When a scooter's rider lets go of the saddle, it must turn back to straight ahead. Two of these pieces do that, one on each side of the steering spindle. Angles are from straight ahead, radii from the spindle's axis; mm.
- Fixed post: Ø7.6 to 8.2, radius 28, at 45°
- Moving paddle: 7.4 wide, 13.5 high, radius 16 to 30.5, centred at 103°. It swings 15° toward the post and 15° away.
- Free ring between the arm's hub, radius 18, and the housing, radius 32. Its floor is 0.5 under the paddle out to radius 27, and 12 deeper from there to the housing; above the paddle it is open for 50.
- No free play at the centre
- The other side is a mirror image; one shape should serve both
- Damp inside the housing; 20,000 a year

A block of natural rubber between post and paddle is spring and damper at once. It is compression moulded.

It is part of a ring, radius 19.5 to 31 and 14 mm high. That leaves 1.5 mm to the hub and 1 mm to the housing, so the rubber has somewhere to bulge. One end is hollowed to 8.25 mm and bears against the post, which locates it and gives the bond a curved face.

The other end is cut parallel to the paddle, and stands 0.6 mm into the paddle's place. Both blocks are therefore squeezed at the centre, and there is no play. At radius 25 about 19 mm of rubber lie between post and paddle. A 15° swing takes up 6.5 mm, about a third, while the opposite block is simply left by its paddle. Rubber keeps its volume, so the pressed block's section grows by half. The gaps to hub and housing take 22% of the section, and the rest rises about 3 mm into the open room above, which must stay free, and sinks as far into the groove outside radius 27.

Top and bottom are alike, so the block turned over fits the other side.

The part in CadQuery (millimetres):

```python
"""Centring block."""

import math
import cadquery as cq

LID_SCREW_R = 28
ARM_Z = (504, 518)
PADDLE_AT = 103
PADDLE_W = 7.4
BLOCK_RADII = (19.5, 31)
PILLAR_D = 7.6


def polar(r, degrees):
    return r * math.cos(math.radians(degrees)), r * math.sin(math.radians(degrees))


def sector(r0, r1, a0, a1, z=0):
    """A sketch of part of a ring."""
    middle = (a0 + a1) / 2
    return (
        cq.Workplane("XY", origin=(0, 0, z))
        .moveTo(*polar(r0, a0))
        .lineTo(*polar(r1, a0))
        .threePointArc(polar(r1, middle), polar(r1, a1))
        .lineTo(*polar(r0, a1))
        .threePointArc(polar(r0, middle), polar(r0, a0))
        .close()
    )


height = ARM_Z[1] - ARM_Z[0]

pillar = (
    cq.Workplane("XY")
    .pushPoints([polar(LID_SCREW_R, 45)])
    .circle((PILLAR_D + 0.65) / 2)
    .extrude(height, both=True)
)

side = 0.6 - PADDLE_W / 2  # 0.6 of preload
paddle = (
    cq.Workplane("XY")
    .box(30, 5 - side, 2 * height, centered=(False, False, True))
    .translate((10, side, 0))
    .rotate((0, 0, 0), (0, 0, 1), PADDLE_AT)
)

rubber = (
    sector(*BLOCK_RADII, 49, PADDLE_AT, -height / 2)
    .extrude(height)
    .cut(pillar)
    .cut(paddle)
)

result = rubber
```
